Film crews want to lash dressing to the edge of a motion platform, with lines up to 10 mm thick and up to 1 kN at each of six places that they may want to shift along the frame. This piece lies on top of an 80 mm square steel frame tube that must not be drilled or welded, and works against a counter-plate under the tube with four M12 threads, 64 mm apart along the tube and 132 mm across it, centred on the tube. Hands and ropes touch it all day; 72 a year are required.

The tube may not be drilled, so the disc is clamped. Four M12 screws pass beside the tube, 20 mm clear of its walls, into the counter-plate. Loosened, the pair slides along. At 5 kN a screw the grip is 20 × 0.15 × 2 = 6 kN, against the 1 kN asked.

I mill it from 25 mm 6061-T6 plate, 300 mm across, so that it reaches well past the tube on both sides. Its centre lies 34 mm to one side of the tube's. The screws pull 26 mm outside the tube's edges, and at this thickness the bending stress stays near 10 MPa.

Three open slots on each of two opposite sides, 12 mm wide and up to 26 mm deep, catch a line from the rim without threading its end. An 18 mm bevel round the top would keep ropes off a sharp corner at the rim, but not in the slots: they run up to 8 mm further in, and their edges would stay square, just where a loaded line bends and can chafe through. So I leave the top flat and round the upright corners at the slots' mouths to a 9 mm radius. A 4 mm rounding cutter then follows the whole outline, rim and slots alike, once on top and once below. The screw heads sit in 13 mm deep counterbores, below the surface.

The part in CadQuery (millimetres):

```python
"""Upper disc."""

import cadquery as cq

CLEAR = {3: 3.4, 4: 4.5, 5: 5.5, 6: 6.6, 8: 9, 10: 11, 12: 13.5, 16: 17.5}  # ISO 273 medium holes
TUBE = 80
TOP_SIDE = 612
DISC_D = 300
DISC_T = 25
DISC_MOUTH_R, DISC_EDGE_R = 9, 4  # upright corners at the slots' mouths; whole outline, top and bottom
DISC_OUT = 538
DISC_SLOT_W, DISC_SLOT_L, DISC_SLOT_PITCH, DISC_SCREW_PITCH, DISC_SINK, DISC_SINK_D = 12, 26, 32, (64, 132), 13, 20


def corners_of(pitch, centre=(0, 0)):
    return [(centre[0] + i * pitch[0] / 2, centre[1] + j * pitch[1] / 2) for i, j in ((1, 1), (-1, 1), (-1, -1), (1, -1))]


DISC_SCREWS = corners_of(DISC_SCREW_PITCH, (0, DISC_OUT - TOP_SIDE + TUBE / 2))  # two on each side of the tube
DISC_SLOTS = [(k * DISC_SLOT_PITCH, side) for k in (-1, 0, 1) for side in (-1, 1)]


def disc_body():
    """Its flat side, z = 0, lies on the tube."""
    slots = (
        cq.Workplane("XY")
        .pushPoints([(x, side * DISC_D / 2) for x, side in DISC_SLOTS])
        .slot2D(2 * DISC_SLOT_L, DISC_SLOT_W, 90)
        .extrude(DISC_T)
    )
    return (
        cq.Workplane("XY")
        .circle(DISC_D / 2)
        .extrude(DISC_T)
        .cut(slots)
        .edges("|Z")
        .filter(lambda e: abs(e.Center().y) > (DISC_D - DISC_SLOT_L) / 2)
        .fillet(DISC_MOUTH_R)
        .faces("|Z")
        .edges()
        .fillet(DISC_EDGE_R)  # lines bend over these edges
    )


result = (
    disc_body()
    .faces(">Z")
    .workplane(origin=(0, 0, DISC_T))
    .pushPoints(DISC_SCREWS)
    .cboreHole(CLEAR[12], DISC_SINK_D, DISC_SINK)
)
```
